- Lower half of a small turret that swivels under a toy and holds a driven axle with two wheels.
- Datum: floor level on the turret's axis. The joint with the upper half is at height 8, the axle's centre line.
- Must turn freely in a round 38 mm opening and stay clear of the floor.
- Axle: 2.5 mm steel along Y, 222 rpm. Wheels 16 mm across and 4 mm wide, centred at Y ±12.5; their hubs start at Y ±9.6.
- A gear on the axle, 8.6 mm across, lies at Y 3.9 to 7.5. Its sleeve, up to 4.6 mm across, reaches from Y -7.8 to 7.8 and sets the axle's end float between the turret's walls.
- The upper half has two 2.4 mm pins at (6.5, 6.5) and (-6.5, -6.5), 3 mm long. Two latches, 4.6 mm wide, have their outer faces at X ±8.3, with barbs out to X ±9.1 that catch at height 4.3.
- The toy's weight goes into the upper half. This half only keeps the axle in when the toy is lifted.
- Hair and dust. 100,000 a year.

Since the weight never reaches this half, it can be a thin dish: 36 mm across, which leaves 1 mm all round in the opening, with a 1.2 mm floor whose underside is 2 mm off the ground. The gear still clears that floor by 0.5 mm.

I injection mould it in acetal, because half of each axle bearing is cut straight into the plastic, at 2.65 mm for the 2.5 mm steel. The bearings lie in the walls beside the wheel cut-outs, which are 1.4 mm thick and end at Y ±9.3, 0.3 mm from the hubs. The walls' inner faces, at Y ±7.9, leave the gear's sleeve 0.1 mm at each end. The cut-outs are 19.6 mm long, so a wheel has 1.8 mm in front and behind.

Two bosses with 2.5 mm holes take the pins and locate the halves. The barbs snap under two ledges, 1.2 mm thick, with 0.65 mm of hold. Windows below the ledges let the mould form them without slides, and let a tool reach the latches.

The model, in CadQuery:

```python
"""Turret plate."""

import math
import cadquery as cq

THIN = 1.2
DRAFT, FINE_DRAFT, SHUT_OFF = 1, 0.6, 3  # the last where the mould's steel shuts on steel
RUN = 0.15  # play of a steel shaft, on the diameter, and other close gaps
LEAD_IN = 0.3
TURRET_D = 36
TURRET_Z = 2
WHEEL_D = 16
AXLE_Z = WHEEL_D / 2
AXLE_D = 2.5
CHEEK_Y, CHEEK_T, CUTOUT_L = 9.3, 1.4, 19.6
LATCH_X = 8.3
LATCH_Z = 4.3
LATCH_WINDOW_X, LATCH_WINDOW = 8.1, (5.4, 6.8)
DOWEL_XY, DOWEL_D, DOWEL_BOSS_D = 6.5, 2.4, 4  # the boss clears the crown gear


def lean(height, draft=DRAFT):
    return height * math.tan(math.radians(draft))


def turned(profile):
    """Revolves corners (r, z) about Z."""
    return cq.Workplane("XZ").polyline(profile).close().revolve(360, (0, 0, 0), (0, 1, 0))


def block(length, width, top, bottom, radius=0, draft=FINE_DRAFT):
    """A block with the given size at its top, widening by the draft on its way down."""
    grow = lean(top - bottom, draft)
    plan = cq.Sketch().rect(length + 2 * grow, width + 2 * grow)
    if radius:
        plan = plan.vertices().fillet(radius + grow).reset()
    return cq.Workplane("XY", origin=(0, 0, bottom)).placeSketch(plan).extrude(top - bottom, taper=draft)


def peg(d, top, bottom, draft=DRAFT):
    """A peg with the given diameter at its top, widening on its way down."""
    return turned([(0, top), (d / 2, top), (d / 2 + lean(top - bottom, draft), bottom), (0, bottom)])


def bore(d, mouth, end, draft=FINE_DRAFT):
    """A hole with a lead-in at its mouth, widening on its way down."""
    return turned([
        (0, mouth),
        (d / 2 + LEAD_IN, mouth),
        (d / 2, mouth - LEAD_IN),
        (d / 2 + lean(mouth - end, draft), end),
        (0, end),
    ])


def make_turret_plate():
    """The turret's lower half: a dish with two wheel cut-outs, two latch windows and two dowel holes."""
    r, floor = TURRET_D / 2, TURRET_Z + THIN
    cutouts = [(0, side * (CHEEK_Y + 10), 0) for side in (1, -1)]

    hollow = turned([(0, floor), (r - 5, floor), (r - THIN - 0.1, floor + 1.2), (r - THIN, AXLE_Z), (0, AXLE_Z)])
    cheeks = block(CUTOUT_L + 2 * CHEEK_T, 20 + 2 * CHEEK_T, AXLE_Z, TURRET_Z, 2.5 + CHEEK_T)
    for place in cutouts:
        hollow = hollow.cut(cheeks.translate(place))

    plate = (
        turned([(0, TURRET_Z), (r - 4.8, TURRET_Z), (r - 0.1, TURRET_Z + 1.5), (r, AXLE_Z), (0, AXLE_Z)])
        .edges(cq.selectors.RadiusNthSelector(1))
        .fillet(0.6)
    )
    cutout = block(CUTOUT_L, 20, AXLE_Z, 0, 2.5)
    for place in cutouts:
        plate = plate.cut(cutout.translate(place))
    plate = plate.cut(hollow)

    boss = peg(DOWEL_BOSS_D, AXLE_Z, floor)
    dowel_hole = bore(DOWEL_D + 0.1, AXLE_Z, TURRET_Z)
    for side in (1, -1):
        place = (side * DOWEL_XY, side * DOWEL_XY, 0)
        plate = plate.union(boss.translate(place)).cut(dowel_hole.translate(place))

    inner, outer = LATCH_X + RUN, LATCH_WINDOW_X + LATCH_WINDOW[0] / 2 + THIN
    housings = (
        cq.Workplane("XY", origin=(0, 0, floor))
        .rarray(inner + outer, 1, 2, 1)
        .rect(outer - inner, LATCH_WINDOW[1] + 2 * THIN)
        .extrude(LATCH_Z + THIN - floor)
    )
    plate = plate.union(housings)
    window = block(*LATCH_WINDOW, LATCH_Z, TURRET_Z - 1, draft=SHUT_OFF)
    for side in (1, -1):
        plate = plate.cut(window.translate((side * LATCH_WINDOW_X, 0, 0)))

    axle = cq.Workplane("XZ", origin=(0, 0, AXLE_Z)).circle((AXLE_D + RUN) / 2).extrude(r, both=True)
    return plate.cut(axle)


result = make_turret_plate()
```
